Each corner of a small quadcopter needs a bumper that keeps its propeller off walls. Owners replace it without tools.

Measure from the motor's axis (r = 0) and the ground (z = 0). The blades sweep to r = 22.6, between z = 24.5 and 28. Shield the quarter circle facing away from the aircraft, and stay within r = 40. A brush puts about 1 N inward on the middle of the arc.

The motor housing is a tube of about 4.1 mm radius, flared to 4.45 at z = 10. On its outer side is a dovetail rail, open from below: 4.7 mm wide at r = 5.5 and 2.2 mm at r = 3, both at z = 10, narrowing upward by 0.65° a side. Its face leans out from r = 5.4 at z = 10 to 5.5 at z = 18.3. A barb 1.8 mm wide stands 0.7 mm out of the face, ramped below and flat on top at z = 18.6. Under the rail is a rib 3.2 mm wide, out to r = 5.05.

Aircraft a year: 200,000, with four guards each.

A bumper must bend and come back, so I use polypropylene, injection moulded in one piece.

The rim is a 90° arc at r = 30.9, 1.8 mm wide, which leaves 7.4 mm to the blade tips. Two struts, 1.2 mm wide and 1.8 mm high, carry it. They run out low, at z = 13.5, and reach the blades' height only beyond their sweep. A push of 1 N at the middle of the rim acts 13.3 mm above them and gives about 12 MPa, below the yield of polypropylene. Their height is set by stiffness: at a modulus of 1,400 MPa the same push moves the rim about 3 mm inward. Struts 1.4 mm high would also hold, at about 20 MPa, but let the rim move about 6 mm, and more as it rises and lengthens its lever, so it could use up the whole gap to the blades. At 2 mm high, their ends would stand out of the rim. A harder knock, or one at the rim's end, bends them further. The struts swell where they join the root.

The root is a channel that slides up the rail. It is 0.04 mm tight on each flank, and this grip alone keeps it from shaking. The rail narrows upward, so the jaws are tightest as they enter, by about 0.06 mm a flank, and ease on their way up. A 1 mm tab above it rides over the barb until its eye, 2 mm wide, drops on. A fingernail lifts the tab again.

CAD program (CadQuery, mm):

```python
"""Guard."""

import math
import cadquery as cq

SEAM = 10                        # lower end of the rail
DRAFT, SHUT_OFF = 1, 3.5         # degrees of draft: walls; the root below the struts
PLAY = 0.1
LATCH_PLAY = 0.12
LEAD_IN = 0.3
POD_TOP = 22
FLARE_R = 4.45
PAD_TOP_U = 4
PAD_KNEE = 19.4
RAIL_U, RAIL_HALF, RAIL_ROOT_U, RAIL_ROOT_HALF = 5.5, 2.35, 3, 1.1
RAIL_GRIP = 0.04    # the guard's jaws are sprung apart by this on each flank
BARB_Z = 18.6
CUP_RIB_U, CUP_RIB_HALF = 5.05, 1.6
RIM_R, RIM_W, RIM_Z, RIM_H, RIM_SPAN = 30.9, 1.8, 26.8, 1.4, 90
STRUT_ANGLE, STRUT_W, STRUT_H, STRUT_Z, STRUT_KNEE, STRUT_BEND = 26.5, 1.2, 1.8, 13.5, 23.4, 5    # high enough to keep the rim off the blades
ROOT_PLAN, ROOT_Z0, ROOT_Z1 = [(3.1, 3.3), (5.8, 3.6), (6.6, 2.4)], 9.1, 14.6
BLEND_R, BLEND_W, BLEND_H = (6.2, 8.6), 1.7, 2    # where the struts swell into the root
TAB_W, TAB_T, TAB_TOP, EYE_W, EYE_Z = 4.2, 1, 19.9, 2, 15.2


def slope(height, angle=DRAFT):
    return height * math.tan(math.radians(angle))


def both_sides(half):
    """A closed outline from its half, mirrored in the first coordinate."""
    return [*half, *((-a, b) for a, b in reversed(half))]


def both_flanks(half):
    """A closed outline from its half, mirrored in the second coordinate."""
    return [*((a, -b) for a, b in half), *reversed(half)]


def block(x0, x1, half, z0, z1):
    """A box astride the XZ plane."""
    return cq.Workplane("XY", origin=(x0, 0, z0)).box(x1 - x0, 2 * half, z1 - z0, centered=(False, True, False))


def slab(profile, half):
    """A profile drawn out to both sides of its plane."""
    return cq.Workplane("XZ").polyline(profile).close().extrude(half, both=True)


def rounded(width, height, center=(0, 0)):
    """A rectangular section with rounded corners."""
    return cq.Sketch().push([center]).rect(width, height).reset().vertices().fillet(0.35)


def dovetail(z, grow=0):
    """Plan of the flanks of the guard's rail at a height, drawn on past its face. Rail and channel share it, and so their taper."""
    flank, grow = (RAIL_HALF - RAIL_ROOT_HALF) / (RAIL_U - RAIL_ROOT_U), grow - slope(z - SEAM, 0.65)
    return both_flanks([(RAIL_ROOT_U, RAIL_ROOT_HALF + grow), (RAIL_U + 1, RAIL_HALF + flank + grow)])


RAIL_PROFILE = [(RAIL_U - 0.1, SEAM), (RAIL_U, BARB_Z - 0.3), (RAIL_U - 0.05, PAD_KNEE), (PAD_TOP_U, POD_TOP)]
STRUT_PATH = [(RAIL_U + 0.3, STRUT_Z), (STRUT_KNEE, STRUT_Z), (RIM_R - 0.05, RIM_Z - 0.1)]


def guard_channel():
    """The room that the motor housing takes in the guard's root: tube, rail, and the rib under the rail. Its back follows the rail's sloping face."""
    (u0, z0), (u1, z1), top = *RAIL_PROFILE[:2], TAB_TOP + 1
    sections = [
        cq.Wire.makePolygon([cq.Vector(x, y, z) for x, y in dovetail(z, grow - RAIL_GRIP)], close=True)
        for z, grow in ((SEAM, 0), (ROOT_Z1 - 0.4, 0), (ROOT_Z1, LEAD_IN), (top, LEAD_IN + 0.2))
    ]
    rail = cq.Workplane(obj=cq.Solid.makeLoft(sections, True)).intersect(
        slab([(2, z0), (u0, z0), (u0 + (u1 - u0) * (top - z0) / (z1 - z0), top), (2, top)], 4)
    )
    tube = (
        cq.Workplane("XZ")
        .polyline([(0, ROOT_Z0 - 0.5), (FLARE_R + 0.08, ROOT_Z0 - 0.5), (FLARE_R + 0.2, top), (0, top)])
        .close()
        .revolve(360, (0, 0, 0), (0, 1, 0))
    )
    rib = block(1, CUP_RIB_U + PLAY, CUP_RIB_HALF + PLAY, ROOT_Z0 - 0.5, SEAM + 0.5)
    return rail.union(tube).union(rib)


def guard_eye():
    return block(RAIL_U - 0.3, 45, EYE_W / 2, EYE_Z, BARB_Z + LATCH_PLAY)


def guard_strut():
    """A strut along +x, with its swelling at the root."""
    start, knee, end = STRUT_PATH
    rise = math.atan2(end[1] - knee[1], end[0] - knee[0])
    setback = STRUT_BEND * math.tan(rise / 2)
    path = (
        cq.Workplane("XZ")
        .moveTo(*start)
        .lineTo(knee[0] - setback, knee[1])
        .tangentArcPoint((knee[0] + setback * math.cos(rise), knee[1] + setback * math.sin(rise)), relative=False)
        .lineTo(*end)
        .wire()
    )
    strut = cq.Workplane("YZ", origin=(start[0], 0, STRUT_Z)).placeSketch(rounded(STRUT_W, STRUT_H)).sweep(path)
    blend = (
        cq.Workplane("YZ", origin=(BLEND_R[0], 0, STRUT_Z))
        .placeSketch(
            rounded(BLEND_W, BLEND_H),
            rounded(STRUT_W - 0.1, STRUT_H - 0.1).moved(cq.Location((0, 0, BLEND_R[1] - BLEND_R[0]))),
        )
        .loft(ruled=True)
    )
    return strut.union(blend)


guard = (
    cq.Workplane("XZ")
    .placeSketch(rounded(RIM_W, RIM_H, (RIM_R, RIM_Z)))
    .revolve(RIM_SPAN, (0, 0, 0), (0, 1, 0))
    .faces("%PLANE and (not |Z)")
    .edges()
    .fillet(0.3)
    .rotate((0, 0, 0), (0, 0, 1), -RIM_SPAN / 2)
)
for side in (-1, 1):
    guard = guard.union(guard_strut().rotate((0, 0, 0), (0, 0, 1), side * STRUT_ANGLE))

# Root: a dovetail channel, and a tab whose eye catches the barb
outline = both_flanks(ROOT_PLAN)
plan = cq.Sketch().polygon([*outline, outline[0]]).vertices().fillet(0.4)
upper = cq.Workplane("XY", origin=(0, 0, STRUT_Z)).placeSketch(plan).extrude(ROOT_Z1 - STRUT_Z, taper=DRAFT)
lower = (
    cq.Workplane(cq.Plane((0, 0, STRUT_Z), (1, 0, 0), (0, 0, -1)))
    .placeSketch(plan)
    .extrude(STRUT_Z - ROOT_Z0, taper=SHUT_OFF)
)
tab = (
    cq.Workplane("YZ", origin=(RAIL_U - 0.5, 0, 0))
    .polyline(both_sides([(TAB_W / 2 + 0.1, STRUT_Z + 0.5), (TAB_W / 2, TAB_TOP)]))
    .close()
    .extrude(3)
    .edges("|X and >Z")
    .fillet(0.6)
    .intersect(slab([
        (RAIL_U - 0.3, STRUT_Z),
        (RAIL_U + TAB_T + 0.15, STRUT_Z),
        (RAIL_U + TAB_T + 0.05, TAB_TOP - 0.3),
        (RAIL_U + TAB_T - 0.25, TAB_TOP + 0.1),
        (RAIL_U + 0.4, TAB_TOP + 0.1),
        (RAIL_U - 0.3, TAB_TOP - 0.8),
    ], 3))
)
guard = guard.union(upper).union(lower).union(tab).cut(guard_channel()).cut(guard_eye())

result = guard
```
